- Carries the rotary ball screw nut that raises and lowers a robot's tool shaft. Datum: shaft axis at the arm's deck.
- Deck: 102 mm bore; M5 threads 36 and 58 mm behind the axis, ±52.5 mm across. At the nose the deck is only a ring about 5 mm wide.
- Nut: 56 mm bearing ring, 18 mm long, pointing down; 72 mm flange with six M4 screws on 64 mm. The flange seats 12 mm above the deck, which sets the belt's height.
- A second nut below guides the same shaft, so the bores must be in line.
- A cover leaves 58 mm radius round the nose.
- The lift motor's plate ends 78 mm behind the axis. An M5 screw, 5 mm above the deck, must push it back to tension the belt, with 260 N.
- Thrust on the nut: 1500 N, up or down.
- 400 a year.

Alignment decides the form. The bracket is milled from 6061-T6 plate, with the 56 mm nut seat and a 102 mm pilot, 3 mm high, cut in one set-up, so the nut is centred by the deck's bore and not by screws.

The plate is 12 mm thick, as the flange's height demands. With the pilot, the M4 threads are 15 mm deep.

The narrow ring at the nose has no room for screws, so all four M5 stand behind the axis. Downward thrust simply presses the plate on the deck. Upward thrust tips it about its rear edge, 66 mm back: the front pair takes 1500 x 66 x 30 / (30² + 8²) = 3.1 kN, or about 1.5 kN a screw, which M5 holds.

The nose end has a 57.5 mm radius to clear the cover. The rear edge leaves 12 mm to the motor plate, room for the tension screw's head and nut, and has a blind M5 thread for it.

The part in build123d (millimetres):

```python
"""Nut bracket."""

import math
from typing import NamedTuple
from build123d import *

ARM2 = 450
LEAD_IN = 0.5
PITCH = {3: 0.5, 4: 0.7, 5: 0.8, 6: 1, 8: 1.25, 10: 1.5, 16: 2}
CLEARANCE = {3: 3.4, 4: 4.5, 5: 5.5, 6: 6.6, 10: 11}
DECK = 82
LEDGE_T = 10
RING_D = 56
NUT_PCD = 64
LIFT_X = 330
MOTOR_PLATE_L = 84
JACK_GAP = 12
JACK_Z = 5
NUT_PLATE_REAR, NUT_PLATE_R, NUT_PLATE_T = LIFT_X + MOTOR_PLATE_L / 2 + JACK_GAP, 57.5, 12
NUT_PILOT_D, NUT_PILOT_H, NUT_PLATE_SCREWS_X, NUT_PLATE_SCREWS_Y = 102, 3, (392, 414), 52.5


def up(z):
    return Plane.XY.offset(z)


def circle_of(pcd, count, start=0, x=0):
    return [polar(pcd / 2, start + 360 * k / count, x) for k in range(count)]


def polar(r, angle, x=0):
    return x + r * math.cos(math.radians(angle)), r * math.sin(math.radians(angle))


def pairs(xs, y):
    return [(x, side * y) for x in xs for side in (1, -1)]


class Holes(NamedTuple):
    """Like holes in a face whose normal points out of the metal. kind: drill, flat, ream or tap."""
    face: Plane
    at: list
    d: float
    depth: float
    kind: str = "drill"
    blind: bool = False

    @property
    def drilled(self):
        """Depth of the full drill: a blind thread has three more pitches under it."""
        return self.depth + (3 * PITCH[self.d] if self.kind == "tap" and self.blind else 0)

    def seats(self, height=0):
        """Places for the screws, at a height over the face."""
        return [self.face.location * Pos(x, y, height) for x, y in self.at]


def drill(*sets):
    for holes in sets:
        with Locations(*holes.seats(-holes.depth / 2)):
            Cylinder(holes.d / 2, holes.depth, mode=Mode.SUBTRACT)
        if holes.drilled > holes.depth:
            with Locations(*holes.seats(-holes.drilled / 2)):
                Cylinder((holes.d - PITCH[holes.d]) / 2, holes.drilled, mode=Mode.SUBTRACT)


def chamfered(outline):
    """An outline of (r, z) corners; a third number chamfers that corner."""
    points = []
    for before, corner, after in zip(outline[-1:] + outline[:-1], outline, outline[1:] + outline[:1]):
        here = Vector(*corner[:2])
        ends = [here + (Vector(*other[:2]) - here).normalized() * corner[2] for other in (before, after)] if len(corner) > 2 else [here]
        points += [(p.X, p.Y) for p in ends]
    return points


def spin(outline, mode=Mode.ADD, at=Location()):
    with BuildSketch(Plane.XZ) as section:
        Polygon(*chamfered(outline), align=None)
    revolve(section.sketch.moved(at), Axis(at.position, Plane(at).z_dir), mode=mode)


def seat(face, x, d, depth):
    """A bored seat with a lead-in."""
    spin([(0, 0), (0, -depth), (d / 2, -depth), (d / 2, -LEAD_IN), (d / 2 + LEAD_IN, 0)], Mode.SUBTRACT, face.location * Pos(x, 0))


NUT_PLATE_TAPS = Holes(up(DECK), pairs(NUT_PLATE_SCREWS_X, NUT_PLATE_SCREWS_Y), 5, LEDGE_T, "tap")
FIT = 0.04
NUT_PLATE_HOLES = Holes(up(NUT_PLATE_T), [(x - ARM2, y) for x, y in NUT_PLATE_TAPS.at], CLEARANCE[5], NUT_PLATE_T)
SCREW_NUT_TAPS = Holes(up(NUT_PLATE_T), circle_of(NUT_PCD, 6), 4, NUT_PLATE_T + NUT_PILOT_H, "tap")
NUT_PLATE_JACK_TAP = Holes(Plane((NUT_PLATE_REAR - ARM2, 0, JACK_Z), (0, -1, 0), (-1, 0, 0)), [(0, 0)], 5, 14, "tap", True)


def nut_bracket_plan():
    with BuildSketch() as plan:
        Circle(NUT_PLATE_R)
        Rectangle(ARM2 - NUT_PLATE_REAR, 2 * NUT_PLATE_R, align=(Align.MAX, Align.CENTER))
        fillet(plan.vertices().group_by(Axis.X)[0], 5)
    return plan.sketch


with BuildPart() as part:
    extrude(nut_bracket_plan(), NUT_PLATE_T)
    spin([(0, 0), (0, -NUT_PILOT_H), ((NUT_PILOT_D - FIT) / 2, -NUT_PILOT_H, LEAD_IN), ((NUT_PILOT_D - FIT) / 2, 0)])
    seat(up(NUT_PLATE_T), 0, RING_D, NUT_PLATE_T + NUT_PILOT_H)
    drill(NUT_PLATE_HOLES, SCREW_NUT_TAPS, NUT_PLATE_JACK_TAP)

result = part.part
```
